We need the lid that closes a robot's body at the shoulders, round the neck that carries its turning head. Rain is no concern, but cloths, spilt drinks and leaning hands are.

Datum: the robot's axis and the floor (z). The front and back covers end level at z 1092. Over their outer faces they run from 192 mm to 102.5 mm ahead of the axis, and their ends follow a circle of 265 mm radius; the walls are 3 mm thick in front and 2.5 mm at the back. Between 155 mm and 172 mm to each side the back cover's outer face steps forward, to 111.4 mm ahead of the axis, and stays there to its ends. The fixed neck is 60 mm thick and stands 146 mm ahead of the axis. A 3 mm steel frame plate lies below, its top at z 1078, and reaches 120 mm to each side at the neck; it can be drilled. No screw may show from above. The head passes overhead, so stay below z 1135.

500 a year.

No screw may show, so the cap is held from below: two posts reach down to the frame plate, 108 mm to each side, and tapping screws come up through the plate. The posts stand on the steel, so a hand leaning near them loads the frame. Toward its ends the cap can still dip toward the covers' edges, 0.5 mm below, and squeezes the soft bead between them.

Posts inside a crowned lid call for injection moulding. The cap rises only 13.5 mm above its edge, so the mould stays shallow. ABS, painted, matches the covers.

The edge sits at z 1092.5, which leaves a 0.5 mm seam above the covers. From there the top draws in and rises to z 1106, so most of a spilt drink runs off to the edge. The crown is 2.5 mm thick.

At the back, toward both ends, the cap's edge steps forward with the back cover, to 111.4 mm ahead of the axis. If it ran straight on, it would overhang the cover by 8.9 mm and leave a slot some 6.5 mm wide into the body. The cover's step is rounded; the cap follows it in a slant from 160 mm to 172 mm to each side, which keeps within 1.2 mm of the cover's outer face and so stays over its 2.5 mm wall. The two rear corners at the ends are rounded by only 4 mm: with 14 mm, as at the front, each would leave a hole over 7 mm wide.

The posts taper from 8.4 mm at the crown to 7.8 mm at the foot, so they leave the mould. Their pilot holes are 25 mm deep. The neck passes through a 61 mm hole, 0.5 mm clear all round. Left open, that gap and the seam at the edge would let part of a spilt drink into the body, so a bead of soft, neutral-curing silicone closes both. It is laid round the neck before the head goes on, and along the edge once the cap is screwed down and both covers are in place. Whoever lifts the cap or takes off either cover later must cut the bead and lay a new one.

The part in FreeCAD (millimetres):

```python
"""Shoulder cap."""

import math

import FreeCAD as App
import Part
from FreeCAD import Vector

THIN_WALL = 2.5  # of the crown
BODY_R = 265
SHOULDER_Z = 1092
CAP_TOP = 1106
STEP_FROM, STEP_TO, STEP = 160, 172, 8.9  # to each side the rear edge steps forward with the back cover
# Rows: z, radius at the sides, y of the front, y of the rear, radius of the front corners, radius of the rear corners.
CAP_ROWS = [(SHOULDER_Z + 0.5, BODY_R, -192, -102.5, 14, 4), (1099, 260, -182, -104.3, 16, 4), (1103.5, 250, -171, -110, 16, 4), (CAP_TOP, 232, -156, -118, 14, 4)]
CAP_ROOM = [(SHOULDER_Z - 1, 263, -190, -104.5, 12, 2), (1097.5, 258, -180, -106.2, 14, 2), (1101.3, 249, -170, -111.5, 15, 2), (CAP_TOP - THIN_WALL, 231, -155.5, -119, 13, 2)]
NECK_D = 60
NECK_Y = -146
NECK_BOTTOM = 1078
CAP_SCREWS, CAP_PILOT_L = [(-108, -135), (108, -135)], 25
BOSS_PILOT = 3.4
FAR = 1500  # longer than the robot, for cuts through all


def rounded_corner(radius, y, corner, inward):
    """Start, middle and end of the rounding from the line at y to the side arc, at +x."""
    centre_y = y + inward * corner
    centre = Vector(math.sqrt((radius - corner) ** 2 - centre_y ** 2), centre_y, 0)
    to_line = Vector(0, -inward, 0)
    to_arc = Vector(centre).normalize()
    return [centre + direction * corner
            for direction in (to_line, (to_line + to_arc).normalize(), to_arc)]


def cap_section(z, radius, front, rear, front_corner, rear_corner):
    wing = rear - STEP
    f_line, f_mid, f_arc = rounded_corner(radius, front, front_corner, 1)
    r_line, r_mid, r_arc = rounded_corner(radius, wing, rear_corner, -1)
    side = (f_arc + r_arc).normalize() * radius

    # One side from front to rear, then the other side back to the front
    right = [f_line, f_mid, f_arc, side, r_arc, r_mid, r_line]
    left = [Vector(-p.x, p.y, 0) for p in reversed(right)]
    back = [right[-1], Vector(STEP_TO, wing, 0), Vector(STEP_FROM, rear, 0),
            Vector(-STEP_FROM, rear, 0), Vector(-STEP_TO, wing, 0), left[0]]

    edges = [Part.Arc(*right[i:i + 3]).toShape() for i in (0, 2, 4)]
    edges += [Part.LineSegment(a, b).toShape() for a, b in zip(back, back[1:])]
    edges += [Part.Arc(*left[i:i + 3]).toShape() for i in (0, 2, 4)]
    edges.append(Part.LineSegment(left[-1], right[0]).toShape())
    return Part.Wire(edges).translated(Vector(0, 0, z))


def cap_form(rows):
    # solid, not ruled, not closed, highest degree 8
    return Part.makeLoft([cap_section(*row) for row in rows], True, False, False, 8)


def cap_bosses():
    bosses = []
    for x, y in CAP_SCREWS:
        base = Vector(x, y, NECK_BOTTOM)
        boss = Part.makeCone(3.9, 4.2, CAP_TOP - 1.5 - NECK_BOTTOM, base)
        pilot = Part.makeCone(BOSS_PILOT / 2 + 0.1, BOSS_PILOT / 2 - 0.1, CAP_PILOT_L, base)
        bosses.append(boss.cut(pilot))
    return bosses


cap = cap_form(CAP_ROWS).cut(cap_form(CAP_ROOM))
cap = cap.multiFuse(cap_bosses())
cap = cap.cut(Part.makeCylinder((NECK_D + 1) / 2, FAR, Vector(0, NECK_Y, 0)))  # silicone closes this gap and the seam at the edge

result = cap
Part.show(result)
```
